Eight identical pivots join the flat links of a bed's lifting gear to its plates, so we need 3,200 a year. Each must stay fixed in its plate for good and let the link turn freely, by up to 120 degrees.

Count from the plate's face on the link side. The plate behind it is 4 mm thick, with a hole of 8.2 mm. In front come a nylon washer, 2 mm thick with a 10.5 mm bore, and then the link, 4 mm thick with a 10 mm bore. A cloth-covered wall is 18 mm away. Behind the plate, a neighbouring collar of 16 mm diameter stands 20 mm off centre.

The link pulls sideways with 1650 N at most. Links and plates carry a paint coat. Use is indoors and dry, with grease.

If the joint were clinched on the link itself, it would bind or rattle. A shoulder separates the two jobs: the tail is clinched against the plate, and the link turns on the shoulder. This is 9.9 mm in diameter and 6.6 long, washer and link plus 0.6 mm of play. In the link's bore it has only 0.1 mm of play, which a paint coat of 0.05 mm on the bore's wall would use up, and the link would bind. I therefore ask the links' designer to have both bores of each link plugged during painting, so that they stay at 10 mm. The grease keeps their bare steel from rusting.

The head, 16 x 2.5 mm, keeps the link on. It ends 9.1 mm from the plate, half the way to the wall. The tail is 8 mm thick and is spun over to a head of 12 x 3 mm, clear of the collar next to it.

With the link against the head, the pull acts 4.6 mm from the plate. If the tail takes all the bending, that is 1650 x 4.6 / 50.3 = 151 MPa. I turn the rivet from bolt steel 23MnB4, which is strong enough and, being unleaded, can be spun over without cracking. It is tumbled and given a thin black coat before setting.

The part in CadQuery (millimetres):

```python
"""Rivet."""

import cadquery as cq

PLATE = 4
PIVOT_D = 10  # the link's bore, plugged during painting
PIVOT_PLAY = 0.1
SHIM = 2
END_PLAY = 0.6
RIVET_D, RIVET_HEAD, RIVET_SET = 8, (16, 2.5), (12, 3)
SHOULDER_L = SHIM + PLATE + END_PLAY
RIVET_BODY = [  # (diameter, z)
    (RIVET_D, 0), (PIVOT_D - PIVOT_PLAY, 0), (PIVOT_D - PIVOT_PLAY, SHOULDER_L),
    (RIVET_HEAD[0], SHOULDER_L), (RIVET_HEAD[0], SHOULDER_L + RIVET_HEAD[1]),
]


def turned(profile):
    """A round piece from its half section, (diameter, z) from end to end."""
    return (
        cq.Workplane("XZ")
        .polyline([(0, profile[0][1]), *[(d / 2, z) for d, z in profile], (0, profile[-1][1])])
        .close()
        .revolve(360, (0, 0, 0), (0, 1, 0))
    )


d, h = RIVET_SET

result = turned([(d - h, -PLATE - h), (d, -PLATE - h / 2), (d, -PLATE), (RIVET_D, -PLATE), *RIVET_BODY])
```
